- Job: ties the thin front cover of a cleaning robot to the underside of its steel base plate, at four places.
- Cover: upright ABS wall, 3 mm thick. Its inner face is the datum.
- Base plate: 10 mm thick. Its edge lies 10 to 12 mm inside the datum, and an M6 thread stands 24 mm inside it.
- Screw: M6 × 25 from below, with a 12 mm washer, 1.6 thick.
- Load: a quarter of a cover of under 2 kg, or a hand pulling up or down on the cover with 100 N at one place.
- The cover's outside must stay unmarked.
- Wet floor below, indoor temperatures.
- 1,200 a year.

The cover's outside must stay clean, so nothing may pass through its wall. A block of the same ABS can be bonded to the inner face and screwed up against the plate.

It is a plain piece of bar, 30 wide, 34 deep and 15 high, sawn and drilled once; a shape this simple needs no mould. The 6.6 mm hole stands 24 mm from the bonded face, under the plate's thread, and 6.7 mm of material remains behind it.

The height follows from the screw: 25 less 15 and the 1.6 washer leaves 8.4 mm in the 10 mm plate. A pull of 100 N at 24 mm bends the 30 × 15 bonded face with 2,400 N mm, or 2.1 MPa at its edge, which a solvent bond in ABS can take.

The part in build123d (millimetres):

```python
"""Nose block. Bonded inside the nose cover; z runs out through the wall."""

import math
from build123d import *

CLEAR = {3: 3.4, 4: 4.5, 5: 5.5, 6: 6.6, 8: 9, 10: 11}
NOSE_BLOCK, NOSE_BLOCK_HOLE = (30, 34, 15), 24


def sin(a):
    return math.sin(math.radians(a))


def cos(a):
    return math.cos(math.radians(a))


def across(axis, at=0):
    """The plane square to an axis. Its sketch axes are y z across X, x z across Y, and x y across Z."""
    return {"X": Plane.YZ.offset(at), "Y": Plane.XZ.offset(-at), "Z": Plane.XY.offset(at)}[axis]


def outline(points):
    """A face through corners (u, v) or (u, v, radius)."""
    corners, ends, edges = [Vector(*p[:2]) for p in points], [], []
    for k, (p, given) in enumerate(zip(corners, points)):
        a, b = (corners[k - 1] - p).normalized(), (corners[(k + 1) % len(corners)] - p).normalized()
        radius, half = given[2] if len(given) > 2 else 0, a.get_angle(b) / 2
        reach = radius * cos(half) / sin(half)
        ends.append((p + a * reach, p + (a + b).normalized() * (radius / sin(half) - radius), p + b * reach) if radius else (p,))
    for before, end in zip([ends[-1], *ends], ends):
        if (end[0] - before[-1]).length > 1e-6:
            edges.append(Edge.make_line(before[-1], end[0]))
        if len(end) > 1:
            edges.append(Edge.make_three_point_arc(*end))
    face = Face(Wire(edges))
    return face if face.normal_at().Z > 0 else -face


def oblong(u0, u1, v0, v1, radius=0):
    return [(u0, v0, radius), (u1, v0, radius), (u1, v1, radius), (u0, v1, radius)]


def prism(where, points, start, end):
    """An outline drawn out along an axis, or along a plane's normal."""
    plane = across(where, start) if isinstance(where, str) else where.offset(start)
    return Solid.extrude(plane * outline(points), plane.z_dir * (end - start) * (-1 if where == "Y" else 1))


def block(x0, x1, y0, y1, z0, z1, radius=0):
    return prism("Z", oblong(x0, x1, y0, y1, radius), z0, z1)


def rods(where, places, d, start, end):
    """Round bars along an axis, or along a plane's normal, for bosses and holes."""
    start, end = sorted((start, end))
    plane = across(where, end if where == "Y" else start) if isinstance(where, str) else where.offset(start)
    return [Solid.make_cylinder(d / 2, end - start, Plane(plane.from_local_coords(p), plane.x_dir, plane.z_dir)) for p in places]


def rod(where, d, start, end, at=(0, 0)):
    return rods(where, [at], d, start, end)[0]


def cut(*tools):
    """Takes solids, or lists of them, out of the part that is being built."""
    add([s for t in tools for s in (t if isinstance(t, list) else [t])], mode=Mode.SUBTRACT)


w, depth, h = NOSE_BLOCK
with BuildPart() as lug:
    add(block(-w / 2, w / 2, -h / 2, h / 2, -depth, 0))
    cut(rod("Y", CLEAR[6], -h, h, (0, -NOSE_BLOCK_HOLE)))

result = lug.part
```
